The sheave draws in a hoist's load chain. Positions are along its axis from the chain's middle plane.

- Chain 7.1 x 21 mm, 23.5 mm wide; pull 14.7 kN, 18.4 on test. Smallest practical radius.
- Guide rollers leave a radius of 34.2 mm. A fixed 7 mm wide tongue reaches in to a radius of 17 mm.
- Ball bearings 35 x 62 x 14 mm, at 16.1 to 30.1 on both sides.
- Drive gear from 30.1: 34.96 mm bore with ten inward ribs, 5.84 mm round, centred on an 18 mm radius. The ribs end at 50.5, at the floor of a 47 mm recess, and the gear needs a retaining ring there; its rim runs on to 57.1, and other wheels pass at 58.
- A 15 mm shaft spins inside, in two needle bearings (21 mm outside, 12 long), one near each end. Its 24 mm collar starts at 35.

Four pockets are the fewest I would use, and they give a pitch radius of 27.7 mm, so 408 N m. Flat links lie in the pockets and upright links run in a 9 mm groove. Each pocket's ends lean 52 degrees from the radius for the first 2 mm, where the link bears, and 67 degrees above, where it swings in and out.

Rim, journals and spline are one forging in 20MnCr5, machined, case-hardened against the chain's wear, then ground on the journals and in the needle seats. The spline is 34.8 mm outside, so the bearing slides over it to its 35 mm seat.

The bore is 16 mm, with a needle seat at each end and a 24.5 mm counterbore for the collar. Under the groove, 6.5 mm of wall remains, and bending there is about 80 MPa. Between flutes and counterbore the tube is 30 by 24.5 mm; even the full torque gives only 139 MPa. A groove at 50.5 takes the retaining ring.

The model, in CadQuery:

```python
"""Load sheave."""

import cadquery as cq
from math import cos, hypot, pi, radians, sin, sqrt, tan

SNUG = 0.02
PLAY = 0.2
LOAD_CHAIN = (7.1, 21, 23.5)
SHEAVE_POCKETS = 4
SHEAVE_FORM = (52, 67, 0.8)
POCKET_KNEE, WALL_FLARE, LINK_PLAY = 2, 6, 0.5
SHEAVE_D, SHEAVE_W, SHEAVE_SHOULDER, SHEAVE_END, SHEAVE_BORE = 64, 31.4, 16.1, 54.5, 16
BALL_BEARING = (35, 62, 14)
ABUTMENT_D = 42
SHAFT_NEEDLES = (15, 21, 12)
BEARING_END = SHEAVE_SHOULDER + BALL_BEARING[2]
CIRCLIP_AT, CIRCLIP_GROOVE, CIRCLIP_W = 50.5, 33, 1.6  # DIN 471 35 x 1.5
SPLINE_D, FLUTES, FLUTE_D, FLUTE_AT = 34.8, 10, 6, 18
COLLAR_AT = 35
COLLAR_ROOM = 24.5


def pitch_radius(chain, pockets):
    """Of the circle through the joints between the links."""
    wire, pitch, _ = chain
    return hypot(pitch / sin(pi / 2 / pockets), wire / cos(pi / 2 / pockets)) / 2


def pocket(chain, pockets, form, rim_d):
    """Room for one flat link, open toward +X; its ends flare so that the link swings in and out."""
    (wire, pitch, width), (flare, tip_flare, play) = chain, form
    floor = sqrt(pitch_radius(chain, pockets) ** 2 - (pitch + wire) ** 2 / 4) - wire / 2 - PLAY
    length = pitch + wire + wire * tan(radians(45 - flare / 2)) + 2 * play
    width = width + 2 * play
    depth = rim_d / 2 + 2 - floor
    knee_spread = POCKET_KNEE * tan(radians(flare))
    tip_spread = knee_spread + (depth - POCKET_KNEE) * tan(radians(tip_flare))
    wall = tan(radians(WALL_FLARE))
    return (
        cq.Workplane("YZ", origin=(floor, 0, 0))
        .slot2D(length, width)
        .workplane(offset=POCKET_KNEE)
        .slot2D(length + 2 * knee_spread, width + 2 * POCKET_KNEE * wall)
        .workplane(offset=depth - POCKET_KNEE)
        .slot2D(length + 2 * tip_spread, width + 2 * depth * wall)
        .loft(ruled=True)
    )


def groove(chain, pockets):
    """Root diameter and width of the groove for the upright links."""
    wire, pitch, width = chain
    return int(sqrt(4 * pitch_radius(chain, pockets) ** 2 - (pitch - wire) ** 2) - width - 2 * LINK_PLAY), round(wire + 2)


SEAT_R = (BALL_BEARING[0] + 0.01) / 2  # shaft seats 6007
NEEDLE_SEAT_D, NEEDLE_SEAT = SHAFT_NEEDLES[1] - SNUG, SHAFT_NEEDLES[2] + 0.5  # N6, for HK1512
SHEAVE_SEATS = [-BEARING_END, COLLAR_AT - NEEDLE_SEAT]

# Shaft and wheel blank
ends = SEAT_R - SPLINE_D / 2
upper = [
    (SHEAVE_D / 2, SHEAVE_W / 2),
    (ABUTMENT_D / 2, SHEAVE_W / 2),
    (ABUTMENT_D / 2, SHEAVE_SHOULDER),
    (SEAT_R, SHEAVE_SHOULDER),
    (SEAT_R, BEARING_END - ends),
    (SEAT_R - ends, BEARING_END),
    (0, BEARING_END),
]
lower = [(r, -z) for r, z in reversed(upper)]
sheave = cq.Workplane("XZ").polyline(lower + upper).close().revolve(360, (0, 0, 0), (0, 1, 0))

# Chain groove and pockets
root_d, groove_w = groove(LOAD_CHAIN, SHEAVE_POCKETS)
sheave = sheave.cut(
    cq.Workplane("XZ")
    .pushPoints([(SHEAVE_D / 2 + 1, 0)])
    .slot2D(SHEAVE_D + 2 - root_d, groove_w)
    .revolve(360, (0, 0, 0), (0, 1, 0))
)
room = pocket(LOAD_CHAIN, SHEAVE_POCKETS, SHEAVE_FORM, SHEAVE_D)
for i in range(SHEAVE_POCKETS):
    sheave = sheave.cut(room.rotate((0, 0, 0), (0, 0, 1), (180 + 360 * i) / SHEAVE_POCKETS))

# Splined end with its circlip groove
spline_plane = cq.Workplane("XY", origin=(0, 0, BEARING_END))
spline_length = SHEAVE_END - BEARING_END
flutes = spline_plane.polarArray(FLUTE_AT, 0, 360, FLUTES).circle(FLUTE_D / 2).extrude(spline_length)
spline = spline_plane.circle(SPLINE_D / 2).extrude(spline_length).cut(flutes)
circlip = (
    cq.Workplane("XY", origin=(0, 0, CIRCLIP_AT))
    .circle(SHEAVE_D / 2)
    .circle(CIRCLIP_GROOVE / 2)
    .extrude(CIRCLIP_W)
)
sheave = sheave.union(spline).cut(circlip)

# Bore, collar room and needle seats
sheave = (
    sheave.faces(">Z")
    .workplane(origin=(0, 0, SHEAVE_END))
    .cboreHole(SHEAVE_BORE, COLLAR_ROOM, SHEAVE_END - COLLAR_AT)
)
for z in SHEAVE_SEATS:
    sheave = sheave.cut(cq.Workplane("XY", origin=(0, 0, z)).circle(NEEDLE_SEAT_D / 2).extrude(NEEDLE_SEAT))

result = sheave
```
